This is the folding blade for the rotors that turn counter-clockwise, seen from above, on a 330 g quadcopter. Four go on each aircraft, 240,000 a year.

Heights are from the top of the motor. The blade turns on a vertical pin, 3.2 to 3.27 mm across, 5.6 mm from the rotor's axis, between a seat at 3.15 mm and a cap at 6.7 mm. The hub's central web comes within 3.8 mm of the pin's axis. The arm passes 4.8 mm below the top of the motor. The tip must stay within 80 mm of the rotor's axis.

Two blades share a rotor and lift 0.4 N each in hover, 0.8 N each at most, at about 10,000 rpm. Hover should take as little power as possible. For packing, both swing back to lie side by side, their pins 11.2 mm apart, and they straighten by themselves when the rotor turns.

Low hover power wants a long, twisted blade. This one reaches 66 mm from its pin, 72 mm from the rotor's axis. It is widest, 17 mm, about 23 mm out, and its pitch falls from 19° near the root to about 8° at the tip.

It is moulded in nylon with 30% glass, gated on a small flat on the eye, so that the fibres run toward the tip. At about 1.4 g the blade pulls with some 50 N at full speed. The eye, 7 mm across with a 3.4 mm bore, takes that in two sides of 1.8 x 3.4 mm, at 4 MPa. It has 0.15 mm of play in height, so it swings out freely.

The section has an elliptic nose and thins from 1.4 mm to 1 mm over the working span. The trailing edge keeps 0.8 mm, so that the mould fills, then a short bevel ends it at 0.4 mm.

Folded, the blades overlap like shingles: at 17° of pitch, 11.2 mm of offset puts one 3.4 mm above the other.

CAD program (CadQuery, mm):

```python
"""Blade A."""

import math
import cadquery as cq

EYE, EYE_BOTTOM, EYE_TOP, BLADE_PIN = 7, 3.2, 6.6, 3.2
EYE_FLAT = 0.5  # on the eye's inner end, so that the gate's vestige stays within the eye's circle and clear of the hub
BLADE = [(1, 2.4, -2.4, 4.85, 4.85, 2.6, 1.6, 0), (5.5, 3, -2.7, 5.1, 4.5, 2.3, 1.1, 0.05), (10, 5.6, -5.6, 5.8, 2.9, 1.8, 0.9, 0.5), (15, 8.1, -8.5, 6.3, 0.5, 1.55, 0.8, 0.9),
         (23, 8.3, -8.9, 6.4, 1, 1.4, 0.8, 0.9), (33, 7.7, -7.7, 6.4, 2.3, 1.3, 0.8, 0.8), (44, 6.7, -6.4, 6.4, 3.5, 1.2, 0.8, 0.6), (55, 5.6, -5.4, 6.4, 4.4, 1.1, 0.8, 0.5),
         (67, 4.5, -4.6, 6.4, 5.2, 1, 0.8, 0.3)]
BLADE_NOSE = 0.18  # share of the chord that the elliptic nose takes
BLADE_BEVEL = (0.8, 0.4)
BLADE_STATIONS, BLADE_STEP = 10, 3  # points along the chord, closer at the nose; mm between sections
BLADE_TIP = [(64.2, -7), (66.4, 2.6), (63, 7)]
BLADE_TIP_RADIUS = 2


def blade_point(row, across, face):
    """A point of the aerofoil, from its leading edge (0) to the bevel of its trailing edge (1), on the upper (1) or lower (-1) face or between them (0)."""
    s, lead, trail, z_lead, z_trail, thick, edge, camber = row
    along = across * (1 - BLADE_BEVEL[0] / (lead - trail))
    nose, tail = max(1 - across / BLADE_NOSE, 0), max(across - BLADE_NOSE, 0) / (1 - BLADE_NOSE)
    depth = thick * math.sqrt(1 - nose ** 2) - (thick - edge) * tail ** 2
    return cq.Vector(s, lead + along * (trail - lead), z_lead + along * (z_trail - z_lead) + camber * 4 * along * (1 - along) * (1.25 - 0.5 * along) + face * depth / 2)


def blade_rail(across, face):
    """The smooth line from root to tip through the same point of each row, with x as its parameter."""
    return cq.Edge.makeSpline([blade_point(row, across, face) for row in BLADE], parameters=[row[0] for row in BLADE])


def on_blade(s, across, face):
    return blade_rail(across, face).positionAt(s, mode="parameter")


def trailing_edge(s, face):
    """The end of the bevel, which runs on along the section's middle line."""
    (length, lost), heading = BLADE_BEVEL, on_blade(s, 1, 0) - on_blade(s, 0.98, 0)
    return on_blade(s, 1, face) + heading * (length / abs(heading.y)) - cq.Vector(0, 0, face * lost / 2)


def blade_section(s):
    """From the trailing edge under the blade, round the nose and back over it."""
    stations = range(-BLADE_STATIONS, BLADE_STATIONS + 1)
    points = [on_blade(s, (k / BLADE_STATIONS) ** 2, math.copysign(1, k)) for k in stations]
    bevel = [points[-1], trailing_edge(s, 1), trailing_edge(s, -1), points[0]]
    return cq.Wire.assembleEdges([cq.Edge.makeSpline(points, parameters=list(stations)), *(cq.Edge.makeLine(a, b) for a, b in zip(bevel, bevel[1:]))])


aerofoil = cq.Solid.makeLoft([blade_section(s) for s in range(BLADE[0][0], BLADE[-1][0] + 1, BLADE_STEP)])

tip = (
    cq.Workplane("XY", origin=(0, 0, -5))
    .polyline([(-5, -12), (60, -12), *BLADE_TIP, (60, 12), (-5, 12)])
    .close()
    .extrude(17)
    .edges("|Z")
    .edges(">X")
    .fillet(BLADE_TIP_RADIUS)
)

middle = (EYE_BOTTOM + EYE_TOP) / 2
eye_end = EYE / 2 - 0.02 * (EYE_TOP - middle)
eye = (
    cq.Workplane("XZ")
    .polyline([(0, EYE_BOTTOM), (eye_end, EYE_BOTTOM), (EYE / 2, middle), (eye_end, EYE_TOP), (0, EYE_TOP)])
    .close()
    .revolve(360, (0, 0), (0, 1))
)

flat = (
    cq.Workplane("XZ")
    .polyline([(-EYE, 0), *((EYE_FLAT - EYE / 2 + 0.02 * abs(z - middle), z) for z in (0, middle, 8)), (-EYE, 8)])
    .close()
    .extrude(EYE, both=True)
)
pin = cq.Workplane("XY").circle((BLADE_PIN + 0.2) / 2).extrude(8)

result = cq.Workplane(obj=aerofoil).intersect(tip).union(eye).cut(flat).cut(pin)
```
